The removable top cover of an indoor tow vehicle also carries its navigation lidar, which must point within 0.5 mrad of its old heading after refitting. Positions are x from the nose and y from the centre line, in mm. The opening runs from x = 270 to 1234 and y = ±215, with rear corners of 24 mm radius. Two rails, y = 177 to 215 on each side, support the cover. They have M8 threads at x = 322, 695 and 1068, y = ±196, under 54 mm round pads, and 6 mm dowels at x = 339 and 1051, y = -196. The lidar's stand takes M4 screws at x = 321 and 511, y = ±52; hexagon heads, 10 mm across flats, hang below it at (332, 0) and (444, ±45). An M22 cable coupler sits at (344, -34). A fitter may kneel anywhere with 800 N. Quantity: 200 a year.

A knee at the free front edge is the worst case. The span between rails is 354 mm, so 800 N gives 71 N m. I count on a strip half as wide as the span, less a 20 mm hole. At 4 mm thick it bends at about 170 MPa, under the 235 MPa of mild steel, so the cover needs no ribs. It weighs about 13 kg.

Heading comes from the dowels, which measure 6.01 mm. One enters a 6.1 mm round hole, the other a slot 6.1 mm wide that allows for length errors. Their play, 0.18 mm together over 712 mm, lets the cover turn by 0.25 mrad from one extreme to the other. Both lie under the pads, out of sight.

The laser alone can't hold these widths, since its cut strays by about 0.1 mm: with both at 6.2 mm the cover could turn by 0.53 mrad, and at 6.0 mm the dowels wouldn't enter. Powder, some 0.07 mm on each wall, would close the round hole to 5.96 mm and keep the dowel out. So both are cut 5.7 mm wide, the hole is reamed and the slot milled to 6.1 mm, and they are plugged for coating. The limit then leaves 0.17 mm for errors in both widths.

The plate is laser-cut, 1 mm clear of the side walls. The stand's holes are tapped M4. Three 20 mm holes take the hexagon heads, so the stand lies flat. The edges are rounded by hand and the plate is powder-coated.

The part in FreeCAD (millimetres):

```python
"""Deck."""

import FreeCAD as App
import Part
from FreeCAD import Vector

SIDES = (-1, 1)  # left, right


def corners_of(dx, dy, x=0, y=0):
    return [(x + i * dx / 2, y + j * dy / 2) for j in SIDES for i in SIDES]


PASS = {3: 3.4, 4: 4.5, 5: 5.5, 6: 6.6, 8: 9, 10: 11, 12: 13.5}
EDGE_BREAK = 0.3  # radius, brushed by hand on the open edges of plates that are too long for the tumbler
LENGTH = 1237
HALF = 218
SKIN, TAIL_R = 3, 27
BREAK_X = 270
DECK_T, DECK_GAP = 4, 1
PAD_X = 322
PAD_PITCH = 373
PAD_Y = 196
PADS = [(PAD_X + k * PAD_PITCH, s * PAD_Y) for s in SIDES for k in range(3)]
DOWEL = 6
DOWEL_FIT = 6.1  # hole reamed and slot milled to this width, from laser cuts of 5.7; both are plugged for coating
DOWELS_X = (PADS[0][0] + 17, PADS[2][0] - 17)
BUTTON_HOLE = 22.3
MAST_X = 416
LIDAR_X = 388
BASE_SCREWS = corners_of(190, 104)
LEVEL_RODS = [(-56, 0), (56, -45), (56, 45)]
MAST_WAY = (344, -34)  # one Ethernet lead feeds the lidar, by a socket in the deck


def holes(d, depth, points):
    """Cylinders that cut holes at points."""
    return [Part.makeCylinder(d / 2, depth, Vector(x, y, 0)) for x, y in points]


def slot(length, width, depth, x, y):
    """A round-ended slot along x, centred on (x, y)."""
    r = width / 2
    a = length / 2 - r
    edges = [
        Part.LineSegment(Vector(x - a, y - r, 0), Vector(x + a, y - r, 0)).toShape(),
        Part.Arc(Vector(x + a, y - r, 0), Vector(x + a + r, y, 0), Vector(x + a, y + r, 0)).toShape(),
        Part.LineSegment(Vector(x + a, y + r, 0), Vector(x - a, y + r, 0)).toShape(),
        Part.Arc(Vector(x - a, y + r, 0), Vector(x - a - r, y, 0), Vector(x - a, y - r, 0)).toShape(),
    ]
    return Part.Face(Part.Wire(edges)).extrude(Vector(0, 0, depth))


def shifted(points, x, y=0):
    return [(x + u, y + v) for u, v in points]


brushed = True

inset = SKIN + DECK_GAP
front = BREAK_X + 2 * DECK_GAP
rear = LENGTH - inset
side = HALF - inset

deck = Part.makeBox(rear - front, 2 * side, DECK_T, Vector(front, -side, 0))
tail_corners = [
    e for e in deck.Edges
    if abs(e.CenterOfMass.x - rear) < 0.01 and abs(abs(e.CenterOfMass.y) - side) < 0.01
]
deck = deck.makeFillet(TAIL_R - inset, tail_corners)

openings = holes(20, DECK_T, shifted(LEVEL_RODS, LIDAR_X))  # for the levelling screws' heads
openings += holes(BUTTON_HOLE, DECK_T, [MAST_WAY])
deck = deck.cut(openings)

# Both rims of the outline and openings are broken; screws cover the rims of their holes
if brushed:
    rims = [e for e in deck.Edges if abs(e.CenterOfMass.z - DECK_T / 2) > DECK_T / 4]
    deck = deck.makeFillet(EDGE_BREAK, rims)

fixings = holes(PASS[8], DECK_T, PADS)
fixings += holes(4, DECK_T, shifted(BASE_SCREWS, MAST_X))
fixings += holes(DOWEL_FIT, DECK_T, [(DOWELS_X[0], -PAD_Y)])
fixings.append(slot(DOWEL + 3, DOWEL_FIT, DECK_T, DOWELS_X[1], -PAD_Y))
deck = deck.cut(fixings)

result = deck
Part.show(result)
```
